Operators want to return a grinder's head to a known height, read by eye in tenths of an inch over at least 300 mm of its 314 mm travel. An index line on the head's flank moves up and down along the front edge of the column's way, flush with the way's own flank, and at the top it stops 1 mm below the way's upper end. The flank behind that edge is flat for some 60 mm and can be drilled. Way oil, grit and wiping rags are its daily company. Make 120 a year.

This is a sign more than a gauge, so it carries no load and need only stay legible. Stainless steel 304 of 0.91 mm is laser-cut and needs no paint that rags could rub off; the lines and figures are engraved 0.3 mm deep.

The strip is 320 mm long. It has 123 lines at 2.54 mm, which span 310 mm; each tenth line, one inch apart, is 7 mm long and the others 4 mm. That covers the 300 mm asked, though not quite the whole travel. Without figures the 13 inch lines would look alike, and a height couldn't be read without counting them. So the inch lines are numbered 0 to 12 from the bottom up, in engraved figures 3 mm high, each just above its line in the 4.7 mm between the short lines and the screws' heads. The figures are made of straight strokes 0.3 mm wide, like the lines, and the numbers of two digits take 4 mm of that room.

The lines start 0.5 mm behind the strip's front edge, next to the moving index. That edge is set back 0.5 mm from the way's edge so that the index passes without touching. Three M3 screws, two near the ends and one in the middle, sit 12.5 mm behind the way's edge, beyond the longest lines, and keep the thin strip flat.

The part in CadQuery (millimetres):

```python
"""Head rule, drawn lying flat.

x runs down the way from the strip's middle, which sits 164 below the way's upper end;
y runs back from the way's front edge, and z out from its flank.
"""

import cadquery as cq

SCREW_LEAD = 2.54
HEAD_RULE_L = 320
HEAD_RULE_W = 17
HEAD_UP = 20
HEAD_DOWN = 294
CLEARANCE = 3.4  # M3
SIGN_T = 0.91

# Strokes of a figure 3 high and 1.7 wide: how far up and to the right of its middle each one lies
STROKES = {
    "a": (1.35, 0), "b": (0.8, 0.7), "c": (-0.8, 0.7), "d": (-1.35, 0),
    "e": (-0.8, -0.7), "f": (0.8, -0.7), "g": (0, 0),
}
FIGURES = ["abcdef", "bc", "abdeg", "abcdg", "bcfg", "acdfg", "acdefg", "abc", "abcdefg", "abcdfg"]  # 0 to 9
FIGURE_PITCH = 2.3


def rule_ticks(body, travel, edge, way, top):
    """One engraved line for each tenth of an inch, each tenth one longer."""
    count = int(travel / 2 / SCREW_LEAD)
    for length in (4, 7):
        lines = [
            (k * SCREW_LEAD, edge + way * (0.5 + length / 2))
            for k in range(-count, count + 1)
            if (k % 10 == 0) == (length == 7)
        ]
        body = (
            body.faces(">Z").workplane(origin=(0, 0, top))
            .pushPoints(lines)
            .rect(0.3, length)
            .cutBlind(-0.3)
        )
    return body


def rule_figures(body, travel, middle, top):
    """Numbers the inch lines from the bottom up, each just above its line; up is -x."""
    inches = int(travel / 2 / SCREW_LEAD) // 10
    for kind, high, wide in (("adg", 0.3, 0.8), ("bcef", 1.4, 0.3)):  # level strokes, then upright ones
        strokes = []
        for n in range(2 * inches + 1):
            x = (inches - n) * 10 * SCREW_LEAD - 2.1  # leaves 0.6 from the line's middle to the figure's foot
            for k, figure in enumerate(str(n)):
                y = middle + FIGURE_PITCH * (k - (len(str(n)) - 1) / 2)
                strokes += [
                    (x - STROKES[s][0], y + STROKES[s][1])
                    for s in FIGURES[int(figure)]
                    if s in kind
                ]
        body = (
            body.faces(">Z").workplane(origin=(0, 0, top))
            .pushPoints(strokes)
            .rect(high, wide)
            .cutBlind(-0.3)
        )
    return body


# the head's height is read on it
part = (
    cq.Workplane("XY", origin=(0, (0.5 + HEAD_RULE_W) / 2, 0))
    .box(HEAD_RULE_L, HEAD_RULE_W - 0.5, SIGN_T, centered=(True, True, False))
    .edges("|Z")
    .fillet(1)
    .faces(">Z").workplane(origin=(0, 0, SIGN_T))
    .pushPoints([(x, 12.5) for x in (8 - HEAD_RULE_L / 2, 0, HEAD_RULE_L / 2 - 8)])
    .hole(CLEARANCE)
)

part = rule_ticks(part, HEAD_UP + HEAD_DOWN, 0.5, 1, SIGN_T)

# the figures stand midway between the short lines and the screws' heads
result = rule_figures(part, HEAD_UP + HEAD_DOWN, 7.35, SIGN_T)
```
